Design the side rail that carries the rear end of a small crawler chassis. x runs rearward from mid-wheelbase, z up.

- It lies between y 13.5 and 15.5 from the centreline.
- Outside it, a centre rail and a link hanger are held by M1.6 screws that end in this rail, at x 24.8 and 32.2, z 30.
- An upper link's ball stud (M1.6) enters the inner face at (35.5, 30). Its ball stands 2.7 mm off the face and takes 20 N when a wheel jams.
- M1.6 screws pass through to cross members at (49.5, 35.2), (60.9, 35.4) and (81.4, 35.2).
- A shock tower hooks under the edge at x 60.9, z 32.8.
- Room: a skid plate's ear ends at x 21.7. The floor's underside is at z 36.6 as far as x 42.2. The axle tube's top reaches z 28.3 at x 64.1.
- 600 a year, left and right.

All the joints lie in one plane, so a flat plate does the job: 2 mm 6061-T6, laser cut, with its threads tapped afterwards. Being flat, the same piece serves left and right.

- Two millimetres gives an M1.6 thread more than five pitches. The hanger screws and the ball stud therefore need no nuts. The three screws into the cross members get 1.8 mm clearance holes.
- The jam load bends the plate at the stud by 20 N × 3.7 mm = 74 N mm, taken to its middle. Over (6.8 − 1.6) × 2² / 6 = 3.5 mm³ that is about 21 MPa.
- The front end starts at x 22, just behind the skid plate's ear, with its top at z 34.6 under the floor.
- Behind the floor the rail steps up to between z 32.8 and 38. The lower edge meets the tower's hook there and stands 4.5 mm above the axle tube at full bump.

The model, in FreeCAD:

```python
"""Rear rail, drawn lying flat: x is the chassis' x, y is its height z, and z runs through the plate's thickness."""

import FreeCAD as App
import Part
from FreeCAD import Vector

M16 = 1.6
M16_CLEAR = 1.8
END_RAIL_T = 2
RAIL_MID = -1.5
RAIL_BOTTOM = 27.8
RAIL_TOP = 34.6
END_RAIL_BOTTOM = {"front": 37.2, "rear": 32.8}
END_RAIL_TOP = {"front": 42.3, "rear": 38}
RAIL_RISE_X = (-73, -75.5)  # behind the fender, the front rail's edge rises to the bumper's to clear the servo horn
HANGER_X = {"front": RAIL_MID - 30, "rear": RAIL_MID + 30}
HANGER_SCREW_X = 3.7
HANGER_SCREW_Z = 30
UPPER_PIVOT = {"front": (-37, 31.6), "rear": (35.5, 30)}
TOWER_SCREW, SPARE_TOWER_HOLE = {"front": (-63.1, 39.7), "rear": (60.9, 35.4)}, (-69.1, 39.7)
INNER_SCREW = {"front": (-52, 37.3), "rear": (49.5, 35.2)}  # fender, rail and cross tube or deck
OUTER_SCREW = {"front": (-84.2, 40.3), "rear": (81.4, 35.2)}  # fender, rail and bumper
FRONT_BUMPER_Z = (38.4, 46)


def plate(corners, thickness):
    """A plate through corners (x, y, radius), each one rounded."""
    points = [Vector(x, y, 0) for x, y, _ in corners]
    shape = Part.Face(Part.makePolygon(points + points[:1])).extrude(Vector(0, 0, thickness))
    for x, y, radius in corners:
        middle = Vector(x, y, thickness / 2)
        edges = [e for e in shape.Edges if e.CenterOfMass.distanceToPoint(middle) < 1e-4]
        shape = shape.makeFillet(radius, edges)
    return shape


def holes(shape, centres, d, depth):
    return shape.cut([Part.makeCylinder(d / 2, depth, Vector(x, y, 0)) for x, y in centres])


def hanger_screws(end):
    return [(HANGER_X[end] + k * HANGER_SCREW_X, HANGER_SCREW_Z) for k in (-1, 1)]


def end_rail_holes(end):
    """The clear ones, and the tapped ones."""
    clear, threads = [INNER_SCREW[end], OUTER_SCREW[end]], [*hanger_screws(end), UPPER_PIVOT[end]]
    return (clear, threads + [TOWER_SCREW[end], SPARE_TOWER_HOLE]) if end == "front" else (clear + [TOWER_SCREW[end]], threads)


end = "rear"

top, bottom = END_RAIL_TOP[end], END_RAIL_BOTTOM[end]
corners = {
    "front": [(-86.2, top, 1), (-56.3, top, 3), (-43.2, RAIL_TOP, 3), (-25, RAIL_TOP, 1), (-25, RAIL_BOTTOM, 1), (-37.5, RAIL_BOTTOM, 4), (-58, bottom, 4),
              (RAIL_RISE_X[0], bottom, 2), (RAIL_RISE_X[1], FRONT_BUMPER_Z[0], 2), (-86.2, FRONT_BUMPER_Z[0], 1)],
    "rear": [(85, top, 1), (48.5, top, 3), (42.5, RAIL_TOP, 3), (22, RAIL_TOP, 1), (22, RAIL_BOTTOM, 1), (41, RAIL_BOTTOM, 4), (49.5, bottom, 4), (85, bottom, 1)]}[end]
clear, threads = end_rail_holes(end)
rail = plate(corners, END_RAIL_T)
rail = holes(rail, clear, M16_CLEAR, END_RAIL_T)
rail = holes(rail, threads, M16, END_RAIL_T)

result = rail
Part.show(result)
```
